In a strain wave reducer, a flexible toothed cup passes torque from a fixed ring to the output: 4 Nm steadily, 9 Nm at starts and 17 Nm at peaks. Depths count from its open rim. The fixed ring has 62 teeth from 0.5 to 6 mm, with tips at Ø35.9, roots at Ø37.1 and straight flanks leaning 20 degrees; the cup needs 60 and must slip in while round.

A thin ball bearing, Ø34 when round and 6 mm wide, sits inside from 0.4 mm; the outer edge that enters first has a 0.5 mm chamfer. It lifts the cup 0.5 mm at two opposite sides, in its balls' plane at 3.1 mm. The output ring seats at 22.5 mm in a 24 mm recess, with six M4 on 17 mm, and three 2.5 mm dowels midway between on 15 mm; a separate 10.98 mm spigot centres the two. The cavity is 38 mm wide. It must survive 1.7 × 10⁹ bending cycles in grease; 3,000 a year.

Bending stress grows with thickness, so the cup is as thin as its torque allows: 0.2 mm in the wall and 0.25 mm under the teeth. It is 42CrMo4 bar, tempered to 36 to 40 HRC before cutting, so the thin wall never goes through a furnace. The inside is turned first, while the wall is thick; the outside is then turned and hobbed on a mandrel.

The teeth are involutes of module 0.6 with tips at Ø35.8, which clear the ring by 0.05 mm a side. The lifted cup flares, so the flanks fall off 0.5 degrees each way from the balls' plane. Behind the 6 mm face the teeth fade out over 4 mm, which leaves no notch.

The floor thins from 0.24 mm at the boss to 0.14 mm at Ø28, where 17 Nm gives 99 MPa of shear. The boss, Ø23 by 2.4 mm, takes screws and dowels. A 20 degree lead opens the mouth by 0.15 mm a side. The oval bearing stands 0.5 mm proud of the bore, but its 0.5 mm chamfer starts level with it, so it enters the lead and spreads the cup.

The part in CadQuery (millimetres):

```python
"""Flexspline."""

from math import acos, cos, degrees, hypot, pi, radians, sin, tan
import cadquery as cq

M4_CLEAR = 4.5
EDGE = 0.3
LEAD_ANGLE = 20
CUP_TEETH = 60
MODULE, PRESSURE_ANGLE = 0.6, 25
THINNING = 0.57  # of the cup's teeth: roots half a pitch wide share the rim's bending
TEETH_W = 6
CROWN = 0.5
CUP_TIP_D, CUP_ROOT_D, CUP_TIP_R, CUP_ROOT_R = 35.8, MODULE * (CUP_TEETH - 2.5), 0.08, 0.4 * MODULE
CAVITY_D = 38
OUTPUT_BORE = 11
CUP_PCD, CUP_N, CUP_ANGLE = 17, 6, 30
DOWEL_PCD = 15
DOWEL_N = 3
CUP_L, CUP_BORE, CUP_WALL, CUP_LEAD = 22.5, 34, 0.2, 0.15
BOSS_D, BOSS_T, BOSS_DOWEL_D = 23, 2.4, 2.55
WEB_ROOT, WEB_T, WEB_D = 0.24, 0.14, 28  # the diaphragm thins from the boss out to WEB_D, and so flexes evenly, 240 MPa at most
CUP_CORNER, BOSS_FILLET = 0.5, 0.5
TEETH_RUNOUT = 4  # the flaring cup twists its teeth; they fade out along this slope, so that their ends are no notch
FLEX_INNER_Z, FLEX_INNER_W = 0.6, 4.2
FLEX_SUNK = 0.4
BALL_Z = FLEX_INNER_Z + FLEX_INNER_W / 2
CROWN_Z = FLEX_SUNK + BALL_Z  # the balls' plane, from the cup's rim


def polar(r, angle):
    return r * cos(radians(angle)), r * sin(radians(angle))


def rims(part, *places):
    """The circular edges about the axis at these (diameter, z)."""
    return part.edges("%CIRCLE").filter(
        lambda e: any(abs(2 * e.radius() - d) < 1e-3 and (e.Center() - cq.Vector(0, 0, z)).Length < 1e-3 for d, z in places))


def lead_length(depth):
    return depth / tan(radians(LEAD_ANGLE))


def toothed(n, flank, foot_r, top_r):
    """A disc with n rounded teeth, the first half a pitch from x. flank: (radius, angle) from foot to top of a tooth that lies on x."""
    (foot, foot_a), (mid, mid_a), (top, top_a) = flank
    pitch = 360 / n
    outline = cq.Workplane("XY").moveTo(*polar(foot, pitch / 2 - foot_a))
    for i in range(n):
        at = (i + 0.5) * pitch
        outline = (
            outline
            .threePointArc(polar(mid, at - mid_a), polar(top, at - top_a))
            .threePointArc(polar(top, at), polar(top, at + top_a))
            .threePointArc(polar(mid, at + mid_a), polar(foot, at + foot_a))
            .threePointArc(polar(foot, at + pitch / 2), polar(foot, at + pitch - foot_a))
        )
    disc = cq.Face.makeFromWires(outline.wire().val())
    for corner, r in ((foot, foot_r), (top, top_r)):
        disc = disc.fillet2D(r, [v for v in disc.Vertices() if abs(hypot(v.X, v.Y) - corner) < 1e-3])
    return disc


def cup_flank(d, z):
    """The point (radius, angle) at diameter d and height z on the involute flank of a flexspline tooth that lies on x."""
    alpha, pitch_d = radians(PRESSURE_ANGLE), MODULE * CUP_TEETH
    at = acos(pitch_d * cos(alpha) / d)
    thickness = pi * MODULE / 2 - THINNING - 2 * abs(z - CROWN_Z) * tan(radians(CROWN))
    return d / 2, degrees(thickness / pitch_d + (tan(alpha) - alpha) - (tan(at) - at))


def cup_teeth(z):
    return toothed(CUP_TEETH, [cup_flank(d, z) for d in (CUP_ROOT_D, (CUP_ROOT_D + CUP_TIP_D) / 2, CUP_TIP_D)], CUP_ROOT_R, CUP_TIP_R)


wall_d, floor, band = CUP_BORE + 2 * CUP_WALL, CUP_L - BOSS_T, TEETH_W + TEETH_RUNOUT

# the tooth band stands over size until the teeth are cut
cup = (
    cq.Workplane("XZ")
    .polyline([
        (CUP_BORE / 2, lead_length(CUP_LEAD)), (CUP_BORE / 2 + CUP_LEAD, 0), (CUP_TIP_D / 2 - EDGE, 0), (CUP_TIP_D / 2 + EDGE, 2 * EDGE),
        (CUP_TIP_D - wall_d / 2, TEETH_W - TEETH_RUNOUT), (wall_d / 2, band), (wall_d / 2, floor + WEB_T), (WEB_D / 2, floor + WEB_T),
        (BOSS_D / 2, floor + WEB_ROOT), (BOSS_D / 2, CUP_L), (OUTPUT_BORE / 2, CUP_L), (OUTPUT_BORE / 2, floor), (CUP_BORE / 2, floor)])
    .close()
    .revolve(360, (0, 0, 0), (0, 1, 0))
)
cup = rims(cup, (wall_d, floor + WEB_T)).fillet(CUP_CORNER + CUP_WALL)
cup = rims(cup, (CUP_BORE, floor)).fillet(CUP_CORNER)
cup = rims(cup, (BOSS_D, floor + WEB_ROOT)).fillet(BOSS_FILLET)
cup = rims(cup, (OUTPUT_BORE, floor), (BOSS_D, CUP_L)).chamfer(EDGE)

sections = [cup_teeth(z).outerWire().moved(cq.Location((0, 0, z))) for z in (-EDGE, CROWN_Z, band)]
teeth = cq.Workplane(obj=cq.Solid.makeLoft(sections, True))
above = cq.Workplane("XY", origin=(0, 0, band)).circle(CAVITY_D / 2).extrude(CUP_L)
cup = cup.intersect(teeth.union(above))

screws = cq.Workplane("XY").polarArray(CUP_PCD / 2, CUP_ANGLE, 360, CUP_N).circle(M4_CLEAR / 2).extrude(CUP_L + 1)
dowels = cq.Workplane("XY").polarArray(DOWEL_PCD / 2, 0, 360, DOWEL_N).circle(BOSS_DOWEL_D / 2).extrude(CUP_L + 1)

result = cup.cut(screws).cut(dowels)
```
